A robot's suction gripper hangs on two parallel rails, and this part joins them to the round post above. The post is 44 mm across, with four M5 threads, 10 mm deep, at ±9 mm across the rails and ±11 mm along them. The rails are 30 mm wide and 20 mm high, with their middles 35 mm either side of the post's axis and M5 threads in their tops at ±35 mm along; a flat manifold closes the space between them from below. Hard braking with a carton held sideways puts 40 N m on the joint. The gripper's weight comes off the payload. Quantity: 1,000 a year, used indoors.

All the interfaces lie in two parallel planes, so a flat plate does the job. It is laser cut from 8 mm 6061-T6 aluminium, drilled and anodised.

Its 100 mm width ends flush with the rails' outer sides, and its 90 mm length leaves 10 mm beyond the rail screws. All eight holes are 5.5 mm. The post is screwed on from below: those heads hang in the 40 mm space between the rails, where 20 mm of height is more than they need. The rail screws go in from above, well clear of the post. So the plate goes onto the post first and the finished gripper is then hung from it.

For thickness, 40 N m across the rails puts 40 / 0.07 = 570 N on each. At the row of post holes that bends the plate with 570 x 26 mm = 15 N m, about 18 MPa. That is low, and the plate stays stiff.

The model, in build123d:

```python
"""Gripper yoke. x runs across the rails, and z up the post's axis; z = 0 is the middle of the robot's wrist, 196 mm above the post's lower end."""

import math
from typing import NamedTuple
from build123d import *

PITCH = {3: 0.5, 4: 0.7, 5: 0.8, 6: 1, 8: 1.25, 10: 1.5, 12: 1.75, 16: 2}
CLEAR = {3: 3.4, 4: 4.5, 5: 5.5, 6: 6.6, 8: 9, 10: 11, 12: 13.5, 16: 18}
DRILL_RUN_ON = 2.5  # pitches of plain hole under a blind thread


class Holes(NamedTuple):
    """Like holes in one face, whose z points out of the metal."""
    face: Location
    points: list
    d: float
    depth: float
    kind: str = "clear"  # clear, blind, reamed, jig reamed, tapped or tapped through
    counterbore: tuple = ()  # across, deep
    pitch: float = 0  # of a fine thread


def grid(xs, ys):
    return [(x, y) for x in xs for y in ys]


def pair(half, middle=0):
    return middle - half, middle + half


def facing(origin, normal, x_dir=(1, 0, 0)):
    return Plane(origin, x_dir, normal).location


def top(z):
    return facing((0, 0, z), (0, 0, 1))


def under(z):
    return facing((0, 0, z), (0, 0, -1))


POST_Z = -196
YOKE_SIZE, YOKE_T = (100, 90), 8
RAIL_X = 35
RAIL_TOP = POST_Z - YOKE_T
POST_THREADS = Holes(under(POST_Z), grid(pair(9), pair(11)), 5, 10, "tapped")
YOKE_HOLES = Holes(top(POST_Z), grid(pair(RAIL_X), pair(35)), CLEAR[5], YOKE_T)
YOKE_POST_HOLES = YOKE_HOLES._replace(points=POST_THREADS.points)


def outline(points):
    """A closed sketch through the points; a third number rounds that corner."""
    with BuildSketch(mode=Mode.PRIVATE) as sketch:
        Polygon(*[p[:2] for p in points], align=None)
        for x, y, *radius in points:
            if radius:
                fillet(sketch.vertices().sort_by_distance((x, y, 0))[0], radius[0])
    face = sketch.face()
    return face if face.normal_at().Z > 0 else -face


def rounded(size, radius, at=(0, 0)):
    return outline([(at[0] + a * size[0] / 2, at[1] + b * size[1] / 2, radius) for a, b in ((1, 1), (-1, 1), (-1, -1), (1, -1))])


def turned(profile, place=Location()):
    """The body that a profile of radius and height sweeps about the z of a place."""
    with BuildPart(mode=Mode.PRIVATE) as body:
        revolve(Plane.XZ * outline(profile), Axis.Z)
    return place * body.part


def spots(holes, lift=0):
    return [holes.face * Pos(x, y, lift) for x, y in holes.points]


def drilled_size(holes):
    """Diameter and full depth of the drill that opens the holes."""
    if holes.kind.startswith("tapped"):
        pitch = holes.pitch or PITCH[holes.d]
        return round(holes.d - pitch + 0.01, 1), holes.depth + DRILL_RUN_ON * pitch * (holes.kind == "tapped")
    return holes.d - 0.2 * holes.kind.endswith("reamed"), holes.depth + (holes.kind == "reamed")


def point_length(holes):
    """Of the cone under a blind hole: the jig's drills have 118 degrees, the mill's 140."""
    return drilled_size(holes)[0] / 2 / math.tan(math.radians(59 if holes.kind == "jig reamed" else 70))


def drill(*groups):
    """Takes the holes out of the piece being built."""
    for holes in groups:
        r, (core, deep) = holes.d / 2, drilled_size(holes)
        wide, sunk = holes.counterbore or (0, 0)
        profile = [(0, 0), *([(wide / 2, 0), (wide / 2, -sunk)] if wide else []), (r, -sunk), (r, -holes.depth)]
        if core < holes.d and holes.kind != "tapped through":
            profile += [(core / 2, -z) for z in sorted({holes.depth, deep})]
        point = point_length(holes) * (holes.kind in ("blind", "reamed", "jig reamed", "tapped"))
        tool = turned([*profile, (0, -deep - point)])
        add([at * tool for at in spots(holes)], mode=Mode.SUBTRACT)


with BuildPart() as yoke:
    extrude(Pos(0, 0, RAIL_TOP) * rounded(YOKE_SIZE, 6), YOKE_T)
    drill(YOKE_HOLES, YOKE_POST_HOLES)

result = yoke.part
```
